Radio noise leaks through the gap between a narrow network plug and its metal port. Close that gap electrically, on all four sides.

Datum in mm: y = 0 port face, nose toward -y, z = 0 nose underside.

- The nose has a seat 13.31 wide and 8.31 high with 0.4 corner radii, y -12.6 to -1.2. It lies 0.12 below the nose's faces. From there to y 0 it is 0.18 deeper.
- Each side of the seat has a notch 3.4 high, centred at z 4.28, y -12.6 to -9.5, 0.27 deep at the front.
- Underneath, a latch post and moving fingers need a gap 5 wide from y -5.9 rearward.
- Port walls stand about 0.2 off the nose's faces.
- Contact force: about 1 N at each point at most.
- It is fitted over the finished nose, and must not slide off when the plug is drawn out.
- 200,000 a year.

Many light contacts suit this better than a few stiff ones. A wrapped band carries twelve arched fingers: four on top, three on each side and two underneath.

The band is 0.1 mm 301 spring stainless, so it lies just below the nose's faces in its 0.12 mm seat. A top finger is 2.55 mm wide and about 3.1 mm long to its crest. Its rate is 190,000 x 2.55 x 0.1³/(4 x 3.1³) = 4.1 N/mm, or 0.8 N at 0.2 mm. The crests stand about 0.4 mm proud. The free tips lie over the deeper groove, so they can dip.

A 0.2 mm seam underneath lets the band spring open to pass over the nose. Two barbs, 3 mm wide, then snap into the side notches and stop it from being dragged forward. A 5.3 mm window clears the latch.

The blank, fingers and barbs come from a progressive die, and a multi-slide wraps the band.

The part in CadQuery (millimetres):

```python
"""EMI spring collar."""

import math
import cadquery as cq

EDGE_R = 0.4
S_SHEET = 0.6
S_W = 13.55
S_H = 8.55
S_FORK_W, S_PAD_END = 4.6, -5.9
S_GROOVE_W = 1
S_CHEEK_X = (S_FORK_W - S_SHEET) / 2
S_PAD_W = 2 * S_CHEEK_X + S_GROOVE_W
COLLAR_T, COLLAR_L, COLLAR_SEAM, COLLAR_SEAT = 0.1, 12.5, 0.2, 0.12  # its front edge lies below the nose's faces
BARB_W, BARB_ROOT, BARB, BARB_SLIT = 3, -9.5, 0.27, 0.3
SLIT_END, FINGER_ROOT, FINGER_CREST, FINGER_TIP, FINGER_RISE = -4.4, -4, -0.9, -0.3, 0.43
TOP_FINGERS, SIDE_FINGERS, UNDER_FINGERS = (4, 3.1, 2.55), (3, 2.55, 2.05), (2, 8.8, 3)  # count, pitch, width


def span(middle, size):
    return middle - size / 2, middle + size / 2


def across(y):
    """The plane square to a plug's axis at y; it faces the nose."""
    return cq.Workplane("XZ", origin=(0, y, 0))


def block(xs, ys, zs):
    """A block between its limits on each axis."""
    size = [b - a for a, b in (xs, ys, zs)]
    return cq.Workplane("XY").box(*size, centered=False).translate((xs[0], ys[0], zs[0]))


def bent(plane, middle_line, t, r):
    """The section of a strip that is bent to an inner radius r, drawn on a workplane."""
    points = [cq.Vector(*p) for p in middle_line]
    ways = [(b - a).normalized() for a, b in zip(points, points[1:])]
    middle_r = r + t / 2

    # points along the middle line, each with its direction; a bend has three
    stations = [(points[0], ways[0])]
    for corner, a, b in zip(points[1:-1], ways, ways[1:]):
        half = a.getAngle(b) / 2
        reach = middle_r * math.tan(half)
        inward = (b - a).normalized()
        stations += [
            (corner - a * reach, a),
            (corner + inward * (middle_r / math.cos(half) - middle_r), (a + b).normalized()),
            (corner + b * reach, b),
        ]
    stations.append((points[-1], ways[-1]))

    left = [(p.x - d.y * t / 2, p.y + d.x * t / 2) for p, d in stations]
    right = [(p.x + d.y * t / 2, p.y - d.x * t / 2) for p, d in reversed(stations)]
    section = plane.moveTo(*right[-1])
    for side in (left, right):
        section = section.lineTo(*side[0])
        for i in range(1, len(side) - 1, 3):
            section = section.lineTo(*side[i]).threePointArc(side[i + 1], side[i + 2])
        section = section.lineTo(*side[-1])
    return section.close()


FINGER_LINE = [(SLIT_END, 0), (FINGER_ROOT, 0), (FINGER_CREST, FINGER_RISE), (FINGER_TIP, FINGER_RISE - 0.1)]  # (y, rise)
BARB_LINE = [(BARB_ROOT + 0.3, 0), (BARB_ROOT, 0), (-COLLAR_L, -BARB)]


def make_emi_spring_collar():
    proud, gap = COLLAR_T / 2 - COLLAR_SEAT, COLLAR_SEAM / 2
    x, low, high = S_W / 2 + proud, -proud, S_H + proud
    faces = [((0, high), 0, TOP_FINGERS), ((x, S_H / 2), 90, SIDE_FINGERS), ((0, low), 180, UNDER_FINGERS), ((-x, S_H / 2), 270, SIDE_FINGERS)]
    loop = [(gap, low), (x, low), (x, high), (-x, high), (-x, low), (-gap, low)]
    collar = bent(across(SLIT_END), loop, COLLAR_T, EDGE_R).extrude(COLLAR_L + SLIT_END)
    collar = collar.cut(block(span(0, S_PAD_W + 0.3), (S_PAD_END - 0.15, 0), (-1, 1)))  # window for the latch post and the moving fingers beside it
    collar = collar.cut(block((-S_W, S_W), (-COLLAR_L, BARB_LINE[0][0]), span(S_H / 2, BARB_W + 2 * BARB_SLIT)))
    for side in (1, -1):
        line = [(side * (x + rise), y) for y, rise in BARB_LINE]
        plane = cq.Workplane("XY", origin=(0, 0, S_H / 2))
        collar = collar.union(bent(plane, line, COLLAR_T, EDGE_R).extrude(BARB_W / 2, both=True))
    for (u, z), turn, (count, pitch, width) in faces:
        for k in range(count):
            plane = cq.Workplane("YZ", origin=((k - (count - 1) / 2) * pitch, 0, 0))
            finger = bent(plane, FINGER_LINE, COLLAR_T, EDGE_R).extrude(width / 2, both=True)
            collar = collar.union(finger.rotate((0, 0, 0), (0, 1, 0), turn).translate((u, 0, z)))
    return collar


result = make_emi_spring_collar()
```
